This is the swinging rod of a metronome, with a bob below its pivot and a sliding weight above. Sizes are from the pivot axis.

- A hub with a 5 mm spigot carries it at the pivot.
- The bob takes it in a channel 9.2 mm wide that ends 15.6 mm below, with two 2 mm rivets 7.5 and 12.5 mm below.
- The 8 g weight has a channel 3.7 mm wide. Its top edge is set to 39 tempo marks between 31 and 139 mm up, placed by a table. A spring nose on the weight presses on the rod's back 5.5 mm below that edge, and must click at each mark.
- The weight must not come off at the top.
- For parking, the tip is sprung back 3.4 mm under a lip that starts 141.3 mm up. Another part begins at 145 mm.
- It swings 25° each way, and 44° at most.
- Indoors; 100,000 a year.

The rod has to spring back for parking every day and stay straight, so it is blanked from hard stainless 301 strip, 1 mm thick. From 12.5 mm above the pivot it is 3.5 mm wide, an easy fit in the weight's channel. Below that it is 9 mm wide, to carry the 5 mm hub hole and the bob's rivet holes.

Parking takes 3 × 190,000 × 0.29 × 3.4/129.5³ = 0.26 N at the tip. The lowest notch, where 0.77 mm of thickness is left, sees under 90 MPa.

The 39 notches are milled across the back, 0.8 mm wide and 0.23 mm deep, each 5.5 mm below its mark to meet the spring's nose. The tip ends at 143.5 mm, so 2.2 mm of it goes under the lip. A pressed dimple at 140 mm, 0.4 mm high on the front, stops the weight.

The model, in FreeCAD:

```python
"""Rod."""

import FreeCAD as App
import Part
from FreeCAD import Vector
from math import atan2, cos, pi, radians, sin, sqrt, tan

LEAN = 10
TEMPI = [*range(40, 60, 2), *range(60, 72, 3), *range(72, 120, 4), *range(120, 144, 6), *range(144, 209, 8)]
ROD_W, ROD_T, ROD_TIP, ROD_FOOT_W, ROD_SHOULDER, DIMPLE_Y, DIMPLE_D, DIMPLE_H = 3.5, 1, 143.5, 9, 12.5, 140, 2, 0.4
WEIGHT_W = 17
WEIGHT_H = 18.5
WEIGHT_BACK = -1
WEIGHT_FRONT = 3.6
WEIGHT_PEG_X, WEIGHT_PEG_Y, LEAF_T, CLICK_Y, CLICK_W, CLICK_DEPTH = 5, -13.5, 0.2, -5.5, 0.8, 0.23
BOB_D, BOB_DROP, BOB_BACK, BOB_HEEL, BOB_RIM, BOB_FRONT, BOB_NECK, BOB_RIVETS, ROD_FOOT = 30, 27, -6.4, -7.6, 3.4, 4.8, -4.8, (-7.5, -12.5), -15.5
RATING_D, RATING_L, RATING_Y, RATING_Z, RATING_THREAD = 8, 16, -42.2, -1.5, 21.5  # M8 set screw
SHAFT_D = 3
SHAFT_FLAT = 1
HUB_SPIGOT = 2.5
RATE = 0.993
PALLET_R = 5.4
PALLET_HUB = 3.2
PALLET_T = 1.6
PALLET_STEP = 3.9
PALLET_EDGE = 0.5
RAMP_W = 2
RAMP_H = 0.95
RECOIL = 3
RIVET_HOLE = 2.05
RECOIL_RISE = (PALLET_R + PALLET_EDGE - RAMP_W) * tan(radians(RECOIL))


def outline(points):
    """A closed wire through the points."""
    return Part.makePolygon(points + points[:1])


def uprights(shape, y):
    """The edges along Z that stand at y."""
    return [
        e for e in shape.Edges
        if all(abs(v.Y - y) < 1e-6 for v in e.Vertexes)
        and abs(e.Vertexes[0].Z - e.Vertexes[-1].Z) > 1e-6
    ]


def turned(profile):
    """A round piece from its (radius, z) outline."""
    face = Part.Face(outline([Vector(r, 0, z) for r, z in profile]))
    return face.revolve(Vector(0, 0, 0), Vector(0, 0, 1), 360)


def mirrored(half):
    return half + [(-x, *rest) for x, *rest in half[::-1] if x]


def ticks():
    """Where the weight's top edge stands at each tempo: one beat lasts pi * sqrt(inertia / restoring moment)."""
    steel, zinc, sintered, tops = 7.85e-3, 6.7e-3, 6.9e-3, {}
    weight, leaf = make_weight().Solids[0], make_weight_spring().Volume * steel
    mass = weight.Volume * zinc + leaf
    centre = (weight.Volume * zinc * weight.CenterOfMass.y + leaf * WEIGHT_PEG_Y) / mass
    screw = make_set_screw(RATING_D, RATING_L).rotated(Vector(0, 0, 0), Vector(1, 0, 0), 90)
    screw = screw.translated(Vector(0, RATING_Y, RATING_Z))
    fixed = [
        (make_bob().translated(Vector(0, -BOB_DROP, 0)), sintered),
        (screw, steel),
        (make_pallet(), 2 * sintered),
        *[(make_rivet(2, BOB_GRIP).translated(Vector(0, y, 0)), steel) for y in BOB_RIVETS],
    ]
    for _ in range(2):  # the rod's notches follow the ticks
        moment, inertia = 0, weight.MatrixOfInertia.A33 * zinc
        for piece, density in [(notched_rod(tops.values()), steel), *fixed]:
            part = piece.Solids[0]
            m, y = part.Volume * density, part.CenterOfMass.y
            moment, inertia = moment - m * y, inertia + m * y * y + part.MatrixOfInertia.A33 * density
        for tempo in TEMPI:
            k = (pi * tempo / RATE / 60) ** 2 / (9810 * cos(radians(LEAN)))
            tops[tempo] = round((sqrt(1 + 4 * k * (moment - k * inertia) / mass) - 1) / (2 * k) - centre, 2)
    return tops


def notched_rod(tops):
    stem = Part.makeBox(ROD_W, ROD_TIP, ROD_T, Vector(-ROD_W / 2, 0, 0))
    stem = stem.makeFillet(0.5, uprights(stem, ROD_TIP))
    holes = [Part.makeCylinder(HUB_SPIGOT, ROD_T)]
    holes += [Part.makeCylinder(RIVET_HOLE / 2, ROD_T, Vector(0, y, 0)) for y in BOB_RIVETS]
    # the dimple stops the weight
    dimple = Part.makeCylinder(DIMPLE_D / 2, DIMPLE_H, Vector(0, DIMPLE_Y, 0))
    rod = Part.makeBox(ROD_FOOT_W, ROD_SHOULDER - ROD_FOOT, ROD_T, Vector(-ROD_FOOT_W / 2, ROD_FOOT, 0))
    rod = rod.makeFillet(1, uprights(rod, ROD_FOOT))
    rod = rod.makeFillet(0.5, uprights(rod, ROD_SHOULDER))
    rod = rod.fuse(stem).cut(holes)
    rod = rod.fuse(dimple.translated(Vector(0, 0, ROD_T))).cut(dimple).removeSplitter()
    if tops:  # the weight's spring clicks into a notch at each tempo
        notch = Part.Face(outline([
            Vector(-ROD_W, -CLICK_W / 2, 0),
            Vector(-ROD_W, CLICK_W / 2, 0),
            Vector(-ROD_W, 0, CLICK_DEPTH),
        ])).extrude(Vector(2 * ROD_W, 0, 0))
        rod = rod.cut([notch.translated(Vector(0, top + CLICK_Y, 0)) for top in tops])
    return rod


BOB_GRIP = ROD_T / 2 - BOB_BACK


def make_bob():
    """Riveted to the rod for good, and paired with its weight on a balance. The screw in its underside, which has a locking patch,
    regulates the tempo at 40 by 12 % each way, 1 % a quarter turn."""
    r = BOB_D / 2
    # the upper half passes the escape wheel
    relief = Part.Face(outline([
        Vector(-r, y, z) for y, z in [(-2, BOB_HEEL), (r, BOB_HEEL), (r, BOB_BACK), (-1, BOB_BACK)]
    ])).extrude(Vector(2 * r, 0, 0))
    # where the rod's foot lies
    length = BOB_NECK - ROD_FOOT + 0.1
    width = ROD_FOOT_W + 0.2
    foot = BOB_DROP + BOB_NECK - length
    neck = Part.makeBox(width, length, -ROD_T / 2 - BOB_BACK, Vector(-width / 2, foot, BOB_BACK))
    channel = Part.makeBox(width, length, BOB_D, Vector(-width / 2, foot, -ROD_T / 2))
    rivet_holes = [
        Part.makeCylinder(RIVET_HOLE / 2, 2 * BOB_D, Vector(0, BOB_DROP + y, -BOB_D)) for y in BOB_RIVETS
    ]
    drill, depth = 6.8, RATING_THREAD + 2
    thread = Part.Face(outline([
        Vector(x, y - r, RATING_Z)
        for x, y in [(0, 0), (RATING_D / 2, 0), (RATING_D / 2, RATING_THREAD), (drill / 2, RATING_THREAD),
                     (drill / 2, depth), (0, depth + 0.3 * drill)]
    ])).revolve(Vector(0, -r, RATING_Z), Vector(0, 1, 0), 360)
    return (
        turned([(0, BOB_HEEL), (r, BOB_HEEL), (r, BOB_RIM), (r - 0.3, BOB_RIM), (r / 3, BOB_FRONT), (0, BOB_FRONT)])
        .cut(relief)
        .fuse(neck)
        .cut(channel)
        .cut(rivet_holes)
        .cut(thread)
    )


def make_weight():
    # turned about X, so that the cylinder's seam stays clear of the weight
    front = Part.makeCylinder(50, 60, Vector(0, 0, -30)).rotated(Vector(0, 0, 0), Vector(1, 0, 0), 90)
    front = front.translated(Vector(0, 0, WEIGHT_FRONT - 50))
    # the rod's channel
    channel = Part.Face(outline([
        Vector(x, 0, z) for x, z in mirrored([(ROD_W / 2 + 0.15, WEIGHT_BACK), (ROD_W / 2 + 0.1, ROD_T / 2)])
    ])).extrude(Vector(0, -WEIGHT_H, 0))
    # staked flat, to clear the scale when the rod is parked
    pegs = [(x, WEIGHT_PEG_Y) for x in (-WEIGHT_PEG_X, WEIGHT_PEG_X)]
    down = Vector(0, 0, -1)
    shanks = [Part.makeCylinder(1, LEAF_T + 0.4, Vector(x, y, WEIGHT_BACK), down) for x, y in pegs]
    heads = [Part.makeCylinder(1.5, 0.4, Vector(x, y, WEIGHT_BACK - LEAF_T), down) for x, y in pegs]
    # the sides lean in by 1.5 degrees
    inset, slope = 6 * tan(radians(1.5)), atan2(4, 3.3)
    back = mirrored([(WEIGHT_W / 2 - 3.3, -WEIGHT_H), (WEIGHT_W / 2, 4 - WEIGHT_H), (WEIGHT_W / 2, 0)])
    far = mirrored([
        (WEIGHT_W / 2 - 3.3 - inset * tan(slope / 2), inset - WEIGHT_H),
        (WEIGHT_W / 2 - inset, 4 - WEIGHT_H + inset * tan(pi / 4 - slope / 2)),
        (WEIGHT_W / 2 - inset, -inset),
    ])
    weight = Part.makeLoft([
        outline([Vector(x, y, WEIGHT_BACK) for x, y in back]),
        outline([Vector(x, y, WEIGHT_BACK + 6) for x, y in far]),
    ], True, True).common(front)
    rounded = [f for f in weight.Faces if isinstance(f.Surface, Part.Cylinder)][0]
    return weight.makeChamfer(0.5, rounded.Edges).cut(channel).fuse(shanks).fuse(heads)


def make_weight_spring():
    """Its tongue presses the rod against the weight, and the tongue's nose finds the rod's notches.
    This is the flat blank, with the tongue at its developed length."""
    # (bend angle, inside radius, straight length) for each leg
    legs = [(1.5, 8, CLICK_Y - WEIGHT_PEG_Y - 3.85), (28.5, 0.8, 0.3), (-60, 0.8, 0.8)]
    developed = sum(radians(abs(angle)) * (r + LEAF_T / 2) + length for angle, r, length in legs)
    holes = [Part.makeCylinder(1.02, LEAF_T, Vector(x, 0, 0)) for x in (-WEIGHT_PEG_X, WEIGHT_PEG_X)]
    tongue = Part.makeBox(3, developed, LEAF_T, Vector(-1.5, 2.5, 0))
    width = 2 * WEIGHT_PEG_X + 4.5
    leaf = Part.makeBox(width, 5, LEAF_T, Vector(-width / 2, -2.5, 0))
    leaf = leaf.makeFillet(1, uprights(leaf, -2.5) + uprights(leaf, 2.5))
    return leaf.cut(holes).fuse(tongue)


def make_pallet():
    """A hardened disc with a gap: a tooth rides on its oiled face, then slides down the ramp at the gap's edge.
    The ramp pushes as far before the middle of the swing as after it, so the drive leaves the tempo alone."""
    gap = Part.makeBox(8, 8, PALLET_T, Vector(PALLET_EDGE, -8, 0))
    ramp = Part.Face(outline([
        Vector(-PALLET_R, 0, 0),
        Vector(PALLET_EDGE, 0, 0),
        Vector(PALLET_EDGE, 0, RECOIL_RISE + RAMP_H),
        Vector(PALLET_EDGE - RAMP_W, 0, RECOIL_RISE),
    ])).extrude(Vector(0, -PALLET_R, 0))
    r, flat = SHAFT_D / 2 + 0.02, SHAFT_FLAT + 0.02
    half = sqrt(r**2 - flat**2)
    left, right = Vector(-half, flat, 0), Vector(half, flat, 0)
    bore = Part.Face(Part.Wire([
        Part.Arc(left, Vector(0, -r, 0), right).toShape(),
        Part.LineSegment(right, left).toShape(),
    ])).extrude(Vector(0, 0, PALLET_STEP))
    return (
        Part.makeCylinder(PALLET_R, PALLET_T)
        .cut(gap)
        .cut(ramp)
        .fuse(Part.makeCylinder(PALLET_HUB, PALLET_STEP))
        .cut(bore)
    )


def make_set_screw(d, length):
    point = 0.12 * d if d < 4 else 0.075 * d
    corner = d / 4 / cos(pi / 6)
    socket = Part.Face(outline([
        Vector(corner * cos(i * pi / 3), corner * sin(i * pi / 3), 0) for i in range(6)
    ])).extrude(Vector(0, 0, -0.39 * length))
    return turned([(0, -length), (d / 2 - point, -length), (d / 2, point - length), (d / 2, 0), (0, 0)]).cut(socket)


def make_rivet(d, grip):
    head = [(d / 2, 0), (0.87 * d, 0), (0.6 * d, 0.42 * d), (0, 0.6 * d)]
    return turned([(r, -grip - z) for r, z in head[::-1]] + head)


tops = ticks().values()

result = notched_rod(tops)
Part.show(result)
```
